Ten drives in a server plug into one upright circuit board, and the cooling air for the whole machine has to get past it.

- Drives sit in five columns 83.4 mm apart, two high. Heights count from the chassis floor, sideways sizes from each column's centre, seen from the front.
- Drive sockets: bodies 42 x 4.8 mm, centred 4.8 mm to the right, at heights 5.9 and 25.8 mm.
- Threaded M3 tabs in front of the board: 35.5 mm left at height 9 mm, and 35.5 mm right at height 29 mm.
- Room: heights 1 to 39.9 mm, and 208.9 mm to each side of the middle column's centre.
- Air: 28 l/s from front to rear.
- Mating one drive pushes rearward with up to 50 N; its plug engages by 4.9 mm.
- 10,000 a year.

The board must hold ten sockets and still be open to air, so every area free of sockets and screws is a candidate for a window. I make it of FR4, 2 mm thick, 414.6 x 34.5 mm, routed and drilled.

Each column gets a 44 x 9 mm window between its sockets and a 44 x 4 mm one above them. Four more of 20 x 10 mm lie between columns. At least 2.5 mm of board stays between a window and a socket body. Together they open about 36.5 cm², so 28 l/s passes at 7.7 m/s even if none goes round the edges.

Ten 3.4 mm holes meet the tabs. Across the windows 21.5 mm of height is left. With 50 N midway between screws 71 mm apart, the stress is (50 x 71 / 4) / (21.5 x 2² / 6) = 62 MPa, low for FR4. Sag is the weaker point: up to 1.3 mm if the screws acted as hinges. The contact overlap must be tested.

CAD program (CadQuery, mm):

```python
"""Backplane, seen from the front, with its rear face at z = 0.

In the lists, y runs to the left from a line 6.2 mm right of the middle column's centre,
and z runs up from 1 mm below the brief's chassis floor. But BACKPLANE_TABS and DRIVE_PLUG count y
from each column's centre, and DRIVE_PLUG counts z from the underside of a drive's tray.
The board is drawn with x = -y and y = z.
"""

import cadquery as cq

M3_HOLE = 3.4
BOX_PITCH = 83.4
BOXES = [6.2 + BOX_PITCH * k for k in range(-2, 3)]
TRAY_FLOOR = 1.4
DRIVE_PLUG = (-4.8, TRAY_FLOOR + 3.5)  # y and z of the SFF-8639 tongue, to SFF-8223
BACKPLANE_T = 2
BACKPLANE_TABS = [(35.5, 10), (-35.5, 30)]

BACKPLANE_Y, BACKPLANE_Z = (BOXES[0] - 40.5, BOXES[-1] + 40.5), (3.5, 38)
BACKPLANE_VENTS = [(y + DRIVE_PLUG[0], z, 44, h) for y in BOXES for z, h in ((17.4, 9), (34, 4))] + [
    (y + BOX_PITCH / 2 - 5, 20, 20, 10) for y in BOXES[:-1]]
BACKPLANE_SCREWS = [(y + dy, z) for y in BOXES for dy, z in BACKPLANE_TABS]

# seen from the front, its x is -y
board = (
    cq.Workplane("XY", origin=(-BACKPLANE_Y[1], BACKPLANE_Z[0], 0))
    .box(BACKPLANE_Y[1] - BACKPLANE_Y[0], BACKPLANE_Z[1] - BACKPLANE_Z[0], BACKPLANE_T, centered=False)
)

for y, z, length, height in BACKPLANE_VENTS:
    vent = (
        cq.Workplane("XY", origin=(-y, z, 0))
        .rect(length, height)
        .extrude(BACKPLANE_T)
        .edges("|Z")
        .fillet(1)
    )
    board = board.cut(vent)

board = (
    board.faces(">Z")
    .workplane(origin=(0, 0, 0))
    .pushPoints([(-y, z) for y, z in BACKPLANE_SCREWS])
    .hole(M3_HOLE)
)

result = board
```
